Mounts a magnetic sensor ring on a motor shaft at a fixed angle.

- Datum: shaft shoulder z = 0, 28 mm across; rearward positive.
- Shaft behind it: 19.98 mm, with a flat 0.8 mm deep and 8 mm long on the +x side, centred at z = 12.5.
- Ring: ferrite, 60 × 46 × 3 mm, at z = 0 to 3, poles facing forward. A flat in its bore lies 21.55 mm from the axis and must point to +x.
- Sensors sit on a board whose surface is at z = −2.4; its bore is 36 mm.
- A connector on the board begins 36 mm from the axis.
- 1,650 rpm, no load but the ring's 17 g; about 95 °C.
- 200 a year.

Angle is the whole job: the ring tells the drive where the poles are. The hub therefore has a flat at 21.5 mm that matches the ring's, and a 4 mm tapped hole in line with it for a set screw on the shaft's flat. Nobody has to adjust it.

It is turned from 6061-T6 bar. Aluminium isn't magnetic, so it leaves the ring's field alone.

The ring is glued on a 45.9 mm spigot, 3 mm long, against a 60 mm flange 4 mm thick. The spigot ends level with the ring's face, so nothing stands out toward the sensors. The hub's front face rests on the shaft shoulder, which sets the 2.4 mm gap to the board.

The boss behind is 35 mm across. From the shaft's flat to its surface is 8.3 mm, so an M4 × 8 set screw disappears in it.

CAD program (FreeCAD, mm):

```python
"""Sensor hub."""

import math
import FreeCAD as App
import Part
from FreeCAD import Vector

SENSOR_FLAT = 21.5
SENSOR_OUT = 60.0
SENSOR_IN = 46.0
SENSOR_T = 3.0
SENSOR_BORE, SENSOR_HUB_L, SENSOR_BOSS, SENSOR_SCREW = 20.0, 17.0, 35.0, 12.5
SENSOR_HUB_OUT = [(SENSOR_IN - 0.1, 0, 0.3), (SENSOR_IN - 0.1, SENSOR_T), (SENSOR_OUT, SENSOR_T, 0.3), (SENSOR_OUT, 7, 0.5),
                  (SENSOR_BOSS, 7), (SENSOR_BOSS, SENSOR_HUB_L, 0.5)]
SENSOR_HUB_BORE = [(SENSOR_BORE, 0, 0.6), (SENSOR_BORE, SENSOR_HUB_L, 0.6)]


def chamfered(outline):
    """A closed outline as (diameter, z), its chamfers cut."""
    points = []
    for k, (d, z, *chamfer_size) in enumerate(outline):
        if not chamfer_size:
            points.append((d, z))
            continue
        for other in (outline[k - 1], outline[(k + 1) % len(outline)]):
            share = chamfer_size[0] / math.hypot((other[0] - d) / 2, other[1] - z)
            points.append((d + (other[0] - d) * share, z + (other[1] - z) * share))
    return points


def half_section(outside, bore):
    """The half section between an outside and a bore, both listed from front to rear."""
    points = [Vector(d / 2, 0, z) for d, z in chamfered(outside + bore[::-1])]
    return Part.Face(Part.makePolygon(points + points[:1]))


hub = half_section(SENSOR_HUB_OUT, SENSOR_HUB_BORE).revolve(Vector(0, 0, 0), Vector(0, 0, 1), 360)
hub = hub.cut(Part.makeBox(SENSOR_IN, SENSOR_IN, SENSOR_T, Vector(SENSOR_FLAT, -SENSOR_IN / 2, 0)))
hub = hub.cut(Part.makeCylinder(4 / 2, SENSOR_BOSS, Vector(0, 0, SENSOR_SCREW), Vector(1, 0, 0)))

result = hub.removeSplitter()
Part.show(result)
```
